A turning joint needs a shim that sets the preload of its thrust bearing.

Heights are from the face of the servo's horn. The horn is 22 mm across, with four M2 threads on a 16 mm circle and a 7 mm recess for its centre screw. A 1.5 mm shim already lies on it. The bearing surrounds both, with a 22.3 mm bore, and its top comes out anywhere from 1.8 to 2.3 mm up, depending on the parts. A bracket lies across the top, and four M2 screws pull it down to the horn through the shims.

The bracket should squeeze the bearing by 0 to 0.1 mm, without sanding or trial fits; a depth gauge is at hand. The joint passes up to 1.5 N m. We build 2,000 joints a year.

The gap left above the first shim is 0.3 to 0.8 mm, and the preload may vary by only 0.1 mm. One thickness can't do that, so the shim comes in grades of 0.3, 0.4, 0.5, 0.6 and 0.8 mm; 0.3 and 0.4 together make 0.7. The fitter takes one depth reading and lays in the thickest grade that doesn't exceed it. The piece shown is the 0.5 mm grade, for a gap of 2.0 mm.

Stainless sheet keeps its thickness under the screws. Ordinary sheet may be 0.03 to 0.05 mm off, up to half a step, so ours is precision-rolled and ordered to ±0.01 mm. The steps alone use up the whole 0.1 mm, so this error comes on top: the preload can end 0.01 mm outside its limits, or 0.02 mm with the pair, and the gauge's own error adds to that. To keep within them, the grades must come every 0.05 mm, from 0.25 to 0.75 mm, and the fitter must take the thickest that is at least 0.02 mm below the reading. That squeezes the bearing by 0.02 to 0.07 mm, or 0.01 to 0.08 mm with the sheet's error, and leaves 0.01 mm for the gauge's. All grades share one laser path, each in its own sheet, and are tumbled, because a burr would falsify the setting.

The 21.8 mm outside leaves 0.25 mm all round in the bearing's bore. Four 2.2 mm holes pass the screws, and a 7 mm hole matches the horn's recess.

The model, in build123d:

```python
"""Setting shim. Fills what the 1.5 mm horn shim leaves of the gap between horn and bracket. Its underside is z = 0 and lies on
the horn shim, 1.5 above the horn's face. A depth gauge reads from the bearing's top down to the horn shim, and the thickest grade that doesn't
exceed the reading goes in: the horn's screws then preload the bearing by 0 to 0.1, give or take the errors of sheet and gauge"""

from build123d import *

GRID = 8  # hole grid of horns, brackets and spacers
M2_HOLE = 2.2
FLANGE = 16  # from the servo's middle plane to its flange faces, which carry the bearing's seat
PANEL_H = 3
HORN_FACE = 20.5
HORN_RECESS_D = 7
THRUST_WASHER_T = 0.76
NEEDLE_D = 1.98
SEAT_T = PANEL_H
SHIM_GAP = FLANGE + SEAT_T + 2 * THRUST_WASHER_T + NEEDLE_D - HORN_FACE  # from the horn up to the bearing's top; 1.8 to 2.3 as the parts come
SHIM_D, SHIM_T = 21.8, 1.5  # centres cage and upper washer
SETTING_GRADES = (0.3, 0.4, 0.5, 0.6, 0.8)  # 0.7 is the first two together
SETTING_SHIM_T = max(t for t in SETTING_GRADES if t <= round(SHIM_GAP - SHIM_T, 2))
HORN_HOLES = [(GRID, 0), (0, GRID), (-GRID, 0), (0, -GRID)]
thickness = SETTING_SHIM_T

with BuildPart() as disc:
    with BuildSketch():
        Circle(SHIM_D / 2)
        Circle(HORN_RECESS_D / 2, mode=Mode.SUBTRACT)
        with Locations(*HORN_HOLES):
            Circle(M2_HOLE / 2, mode=Mode.SUBTRACT)
    extrude(amount=thickness)

result = disc.part
```
